- A free-running front wheel for a light indoor toy car; 100,000 a year.
- Positions are measured outward from the car's centreline.
- Axle: 2 mm steel, 20.5 mm above the floor, ending at 34 mm. Its last 9 mm carry a straight knurl raised to 2.2 mm. The wheel is fixed to it and must locate its end.
- Thrust bush: enters the hub from inboard with a spigot 3.6 mm in diameter and 2.4 mm long. Its flange seats on the hub's end at 25.4 mm.
- Nothing may stand out beyond 38 mm.
- A battery holder's edge passes 21.5 mm from the axle's centre; stay clear of it.
- Load: 33 N downward when a child presses on the car.
- Low mass and low rolling drag matter, as little thrust is available.

The axle's height sets the diameter at 41 mm, which clears the holder's edge by 1 mm. ABS is stiff enough and moulds well, so wheel, hub and tread are one piece.

To save mass, the 7 mm wide rim is 2.6 mm thick and hangs on six spokes of 2 mm. The hub runs 10.6 mm inboard from the outer face, which puts its end at 25.4 mm. The axle stops on a 2 mm floor, so its length sets the wheels' spacing. The tread's middle lies over the seated axle, so the 33 N does not pry the hub off its end.

The bore is 1.98 mm, into which the knurl bites, and the bush's seat is 3.52 mm for a light press. Everything draws along the axle, including the tread's 120 fine ribs. The gate is in the middle of the outer face, where a dimple 0.4 mm deep keeps its scar below the surface. A pin gate's stub usually stands 0.1 to 0.3 mm, so from a dimple of only 0.08 mm up to 0.2 mm would stick out. The dimple leaves 1.6 mm of floor under it.

CAD program (CadQuery, mm):

```python
"""Front wheel. Its outer face is on z = 0, 36 mm from the car's centreline, and z points inboard."""

from math import cos, radians, sin, sqrt, tan
import cadquery as cq

DRAFT = 1
LEAN = tan(radians(DRAFT))
FRONT_D = 41
WHEEL_W = 7
FRONT_RIM = 2.6
FRONT_RIBS = 120
RIB_H = 0.35
SPOKES, SPOKE_T, WHEEL_DISH = 6, 2, 0.8
SPOKE_BEVEL_Z, SPOKE_BEVEL = 1.3, 25  # the spokes' edges, in degrees
FRONT_SPOKE = (6.8, (12.5, 2), 2.1)  # radius of the crotch, a point on the waist, half width at the rim
HUB_D, HUB_L, DIMPLE_D, DIMPLE_DEEP = 5.6, 10.6, 2.4, 0.4  # the gate's scar, up to 0.3 high, lies in the dimple
BUSH_D, BUSH_L = 3.6, 2.4  # its spigot
AXLE_D = 2
PRESS, AXLE_PRESS = 0.08, 0.02  # interference of the plastic seats, and on an axle without its knurl


def turned(*corners):
    """A solid of revolution about z, through corners (radius, z)."""
    return cq.Workplane("XZ").polyline(corners).close().revolve()


def tread(radius, ribs):
    """The outline of a wheel with fine crosswise ribs."""
    corners = []
    for k in range(ribs):
        for step, r in ((-0.15, radius), (0.15, radius), (0.5, radius - RIB_H)):
            angle = radians(360 * (k + step) / ribs)
            corners.append((r * cos(angle), r * sin(angle)))
    return corners


def wheel_window(spoke, rim_r):
    """The opening between the spoke along x and the next one."""
    half = radians(180 / SPOKES)

    def mirrored(x, y):
        return (x * cos(2 * half) + y * sin(2 * half), x * sin(2 * half) - y * cos(2 * half))

    crotch_r, waist, half_width = spoke
    crotch = (crotch_r * cos(half), crotch_r * sin(half))
    end = (sqrt(rim_r**2 - half_width**2), half_width)
    return (
        cq.Sketch()
        .arc(crotch, waist, end)
        .arc(end, (rim_r * cos(half), rim_r * sin(half)), mirrored(*end))
        .arc(mirrored(*end), mirrored(*waist), crotch)
        .assemble()
        .vertices()
        .fillet(0.5)
    )


diameter = FRONT_D
rim = FRONT_RIM
ribs = FRONT_RIBS
spoke = FRONT_SPOKE

radius, rim_r, hub_r = diameter / 2, diameter / 2 - rim, HUB_D / 2
bore, seat, seat_z = (AXLE_D - AXLE_PRESS) / 2, (BUSH_D - PRESS) / 2, HUB_L - BUSH_L - 0.2
window = wheel_window(spoke, rim_r - 0.02)
opening = cq.Workplane("XY").placeSketch(window).extrude(WHEEL_W)
bevel = (
    cq.Workplane("XY", origin=(0, 0, SPOKE_BEVEL_Z))
    .placeSketch(window)
    .extrude(-SPOKE_BEVEL_Z, taper=-SPOKE_BEVEL)
    .intersect(cq.Workplane("XY").cylinder(WHEEL_W, rim_r - 0.02))
)

part = (
    cq.Workplane("XY")
    .polyline(tread(radius - WHEEL_W * LEAN / 1.5, ribs))
    .close()
    .workplane(offset=WHEEL_W)
    .polyline(tread(radius, ribs))
    .close()
    .loft(ruled=True)
)
# bevelled shoulder and dished face
part = part.cut(turned((radius - 0.9, -0.1), (radius + 0.5, -0.1), (radius + 0.5, 1)))
part = part.cut(turned((hub_r, 0), (rim_r + 0.4, 0), (rim_r, 0.4), (rim_r, WHEEL_DISH)))
part = part.cut(turned((0, 0), (DIMPLE_D / 2, 0), (DIMPLE_D / 2 - DIMPLE_DEEP, DIMPLE_DEEP), (0, DIMPLE_DEEP)))
# hollow behind the spokes
hollow = (
    turned((0, SPOKE_T), (hub_r, SPOKE_T), (rim_r, SPOKE_T + WHEEL_DISH),
           (rim_r + WHEEL_W * LEAN, WHEEL_W), (0, WHEEL_W))
    .edges("%CIRCLE")
    .filter(lambda e: abs(e.radius() - rim_r) < 1e-4)
    .fillet(0.6)
)
part = part.cut(hollow)
# hub, with a bore for the axle and a seat for the bush
hub = (
    turned((bore, SPOKE_T), (hub_r + 1, SPOKE_T - 0.5), (hub_r + 1, SPOKE_T), (hub_r, SPOKE_T), (hub_r - HUB_L * LEAN, HUB_L),
           (seat + 0.3, HUB_L), (seat, HUB_L - 0.3), (seat, seat_z), (bore + 0.3, seat_z), (bore, seat_z - 0.3))
    .edges("%CIRCLE")
    .filter(lambda e: abs(e.radius() - hub_r) < 1e-4)
    .fillet(0.8)
)
part = part.union(hub)
for k in range(SPOKES):
    angle = 360 * k / SPOKES
    part = part.cut(opening.rotate((0, 0, 0), (0, 0, 1), angle))
    part = part.cut(bevel.rotate((0, 0, 0), (0, 0, 1), angle))

result = part
```
